- Covers a drone's compass and its lead at the tail.
- It stands on a flat plate. Datum: the plate's top face, on the centreline, level with the front edge of its full width; y aft, z up.
- The plate is 184 mm to each side as far as y = 28, then narrows to 120 mm at y = 96.
- Three hexagon pillars rise 30 mm from it, at x = ±150, y = 18 and at x = 0, y = 76. Each ends in an M4 stud, 8 mm long, and is screwed to the plate from below.
- The compass is 44 x 34 mm and 14 mm high, centred at y = 41.
- Its lead, 3 mm thick, loops forward to y = 10 and up to 16 mm high, and goes down through the plate at x = -84, y = 41.
- A battery lifts out vertically 28 mm ahead of the datum.
- Rain and strong sun; it is in full view.
- 100 a year for five years.

No screw should show on top, so the cover hangs on the pillars: three posts inside it take heat-set M4 inserts for the studs, and the screws come from under the plate.

It is moulded in ASA, which keeps its colour in the sun; 500 covers share a simple open-and-shut mould. The walls lean by 2.6 degrees or more, the wall is 2.5 mm, and the mould parts along the rim.

The outline follows the plate, so the rim closes on it all round. Two low wings and a raised middle, about 70 mm high at the front, fall toward the tail so that rain runs off. The compass and the loop of its lead fit under the middle with room to spare. Outer edges are rounded by 6 mm.

The posts start 30 mm above the plate, where the pillars end. They are 9.6 mm across at the foot and cored right up, which limits sink marks. Where they join the roof, their rings are still 2.6 mm thick, as thick as the roof itself; about 60% of it, or 1.5 mm, is usual. So a faint ring may show above each post, and the mould's outer face gets a fine spark-eroded grain, which makes such marks hard to see.

CAD program (CadQuery, mm):

```python
"""Tail cover, in the drone's own axes: the brief's datum lies at x = 0, y = 384, z = 606."""

import math
import cadquery as cq

ARM_Z = 568  # middle of the frame's beams, above the ground; the plate lies on the beams
DRAFT = 0.045
CORE_DRAFT = 0.012
BEAM_H = 70
FRAME_TOP = ARM_Z + BEAM_H / 2
TAIL_PILLAR_L = 30
COVER_WALL = 2.5
TAIL_Y = (386, 480)
TAIL_T = 3
TAIL_POSTS = [(-150, 402), (150, 402), (0, 460)]


def trim(body, origin, outward):
    """Takes away all that lies beyond a plane."""
    beyond = cq.Workplane(cq.Plane(origin, normal=outward)).rect(4000, 4000).extrude(2000)
    return body.cut(beyond)


def facetted(facets, z, inset):
    """A body bounded by the planes (point, outward normal) and their mirror images, each moved in by inset. It reaches down to z."""
    body = cq.Workplane(origin=(0, 0, z)).box(600, 1400, 900 - z, centered=(True, True, False))
    for (x, y, h), (a, b, c) in facets:
        for s in (1, -1) if a else (1,):
            way = cq.Vector(s * a, b, c).normalized()
            body = trim(body, cq.Vector(s * x, y, h) - way * inset, way)
    return body


def walls(plan, z):
    """The drafted facets that stand on a half plan's sides."""
    return [((*a[:2], z), (b[1] - a[1], a[0] - b[0], DRAFT * math.dist(a[:2], b[:2]))) for a, b in zip(plan, plan[1:])]


TAIL_EDGE = 6
POST_R = 4.8
INSERT = (4, 5, 8)


def post(spot, roof):
    """A cored screw post from its foot up into a cover's wall."""
    seat, rise = INSERT[2] + 1, 70
    return (
        cq.Workplane("XZ")
        .polyline([
            (INSERT[1] / 2, 0),
            (POST_R, 0),
            (POST_R + rise * CORE_DRAFT, rise),
            (INSERT[1] / 2 - (rise - seat) * CORE_DRAFT, rise),
            (INSERT[1] / 2, seat),
        ])
        .close()
        .revolve(360, (0, 0, 0), (0, 1, 0))
        .translate(spot)
        .intersect(roof)
    )


TAIL_Z = FRAME_TOP + TAIL_T
TAIL_PLAN = [(184, TAIL_Y[0]), (184, 412), (120, TAIL_Y[1])]
TAIL_FACETS = [*walls([(0, TAIL_Y[0]), *TAIL_PLAN, (0, TAIL_Y[1])], TAIL_Z), ((0, TAIL_Y[0], 658), (0, 0.25, 1))]
TAIL_RIDGE = [((0, TAIL_Y[0] + 4, TAIL_Z), (0, -1, DRAFT)), ((0, TAIL_Y[1] - 4, TAIL_Z), (0, 1, DRAFT)), ((0, TAIL_Y[0], 680), (0, 0.3, 1)), ((104, 0, 680), (1, 0, 0.1))]
TAIL_FEET = [(x, y, TAIL_Z + TAIL_PILLAR_L) for x, y in TAIL_POSTS]


def tail_body(z=TAIL_Z, inset=0):
    # every edge but those of the flat underside is rounded
    low, ridge = [
        facetted(facets, z, inset).edges("not <Z").fillet(TAIL_EDGE - inset)
        for facets in (TAIL_FACETS, TAIL_RIDGE)
    ]
    return low.union(ridge)


def make_tail_cover():
    cover = tail_body().cut(tail_body(FRAME_TOP, COVER_WALL))
    for foot, facets in zip(TAIL_FEET, (TAIL_FACETS, TAIL_FACETS, TAIL_RIDGE)):
        cover = cover.union(post(foot, facetted(facets, TAIL_Z, 1)))
    return cover


result = make_tail_cover()
```
